The middle of an actuator's rubber diaphragm is gripped between a 46 mm piston behind it and this part in front, both on a 6 mm rod; 200,000 sets are made a year. From the rear face of the rod's 11 mm collar, a 7 mm hub stands 2.8 mm high and the piston's front sits on its end, flat but for a ring groove 1.4 mm deep from 6 to 13 mm radius, while the diaphragm has an inner bead 2 mm thick, 11 mm across, to be squeezed to 1.6 mm, and a wall of 0.85 mm that should be held lightly further out. Air pressure pushes the diaphragm away from this part, so it carries only the rubber's squeeze, but the rubber must never meet a sharp edge; stud heads stand 9.5 mm ahead of the collar's face at 15 to 25 mm radius.

The two rubber thicknesses need two gaps, so the plate is a shallow dish. Its middle rests on the collar and leaves 1.6 mm to the piston for the bead. From 7 to 9 mm radius it rises by 0.8 mm, which leaves 0.8 mm for the wall outside the piston's groove, from 13 to 18 mm radius, and pinches it there by 0.05 mm.

With 1.2 mm sheet, the hub's 2.8 mm is exactly plate plus squeezed bead. The squeeze is set by metal lengths and not by riveting force.

It is drawn from DC01, pierced at 7.2 mm to slip over the hub, tumbled and zinc plated. The outer edge, 43.2 mm across, turns forward round a generous corner. This keeps the cut edge off the diaphragm and stiffens the dish. The edge ends about 7 mm short of the stud heads.

CAD program (CadQuery, mm):

```python
"""Clamp plate.

z runs rearward along the rod from the front face of the can's floor. The collar's rear face,
on which the plate rests, is at z = 13.98; the ball and socket sizes serve only to place it.
"""

from math import atan2, cos, radians, tan
import cadquery as cq

CAN_T = 1
RUBBER_GAP = 1.6
SOCKET_R = 6.65
SOCKET_SLOPE = radians(60)
FLOOR = CAN_T / 2
BALL_R = 6.5
NOSE_L = 9
PIVOT = FLOOR + (BALL_R + CAN_T / 2) / cos(SOCKET_SLOPE) - SOCKET_R * tan(SOCKET_SLOPE)
COLLAR_H = 2
COLLAR_Z = PIVOT + NOSE_L
HUB_HOLE = 7.2
WALL_T, WALL_NIP = 0.85, 0.05  # the diaphragm's wall, and how much plate and piston pinch it
CLAMP_T, CLAMP_R, CLAMP_RIM = 1.2, 21, 3.5
POCKET_R, POCKET_MOUTH_R, POCKET_DEPTH = 7, 9, RUBBER_GAP - WALL_T + WALL_NIP  # room for the diaphragm's inner bead
CLAMP_Z = COLLAR_Z + COLLAR_H + CLAMP_T / 2
CLAMP_FACE = CLAMP_Z + POCKET_DEPTH

HALF_T = CLAMP_T / 2
# sideways shift of the pocket's corners from mid-wall to either skin
MITRE = HALF_T * tan(atan2(POCKET_DEPTH, POCKET_MOUTH_R - POCKET_R) / 2)

# corners of the two skins: radius from the axis, height, bend radius
TOP = [
    (POCKET_R - MITRE, CLAMP_Z + HALF_T, 2 - HALF_T),
    (POCKET_MOUTH_R - MITRE, CLAMP_FACE + HALF_T, 2 + HALF_T),
    (CLAMP_R + HALF_T, CLAMP_FACE + HALF_T, 3 + HALF_T),
]
UNDERSIDE = [
    (CLAMP_R - HALF_T, CLAMP_FACE - HALF_T, 3 - HALF_T),
    (POCKET_MOUTH_R + MITRE, CLAMP_FACE - HALF_T, 2 - HALF_T),
    (POCKET_R + MITRE, CLAMP_Z - HALF_T, 2 + HALF_T),
]

plate = (
    cq.Workplane("XZ")
    .polyline(
        [(HUB_HOLE / 2, CLAMP_Z + HALF_T)]
        + [(x, z) for x, z, _ in TOP]
        + [(CLAMP_R + HALF_T, CLAMP_FACE - CLAMP_RIM), (CLAMP_R - HALF_T, CLAMP_FACE - CLAMP_RIM)]
        + [(x, z) for x, z, _ in UNDERSIDE]
        + [(HUB_HOLE / 2, CLAMP_Z - HALF_T)]
    )
    .close()
    .revolve(360, (0, 0), (0, 1))
)

for x, z, bend in TOP + UNDERSIDE:
    plate = (
        plate.edges("%CIRCLE")
        .filter(lambda e: abs(e.radius() - x) < 1e-3 and abs(e.Center().z - z) < 1e-3)
        .fillet(bend)
    )

result = plate
```
